Sand, keys and thumbs must not reach the small front display of a pocket camera, yet its picture has to stay clear. The panel, 29.2x26.2 mm, lies centred behind a 29.8x26.8 opening in the plastic front cover; round that opening the cover has a raised frame, 33.7x31 outside with 2.5 mm corners, whose face is 0.85 mm in front of the panel. The cover's designer will sink a seat into the frame to suit this part, which must not stand proud of it, and the camera gets knocks of 100 g. Quantity: 100,000 a year.

Clear polycarbonate does not shatter in a knock as thin glass can, and a hard coat slows scratching by sand and keys. Bought as coated sheet, it needs only a plain outline, cut on a steel-rule die.

At 0.65 mm thick it lies flush with the frame and leaves 0.2 mm of air to the panel. A firm thumb will still press it onto the panel; the gap only keeps them apart at rest.

The outline is 31.8 x 28.8. That overlaps the opening by 1 mm all round, a closed band for the adhesive that also shuts out dust. It leaves 0.95 mm of frame at the sides and 1.1 above and below for the seat's play and rim. The corners have a 1.5 mm radius, inside the frame's own 2.5.

CAD program (FreeCAD, mm):

```python
"""Front window."""

import FreeCAD as App
import Part
from FreeCAD import Vector

WINDOW = (31.8, 28.8, 0.65)
WINDOW_R = 1.5

box = Part.makeBox(*WINDOW, Vector(-WINDOW[0] / 2, -WINDOW[1] / 2, 0))
upright = [e for e in box.Edges if e.BoundBox.ZLength > WINDOW[2] / 2]
result = box.makeFillet(WINDOW_R, upright)

Part.show(result)
```
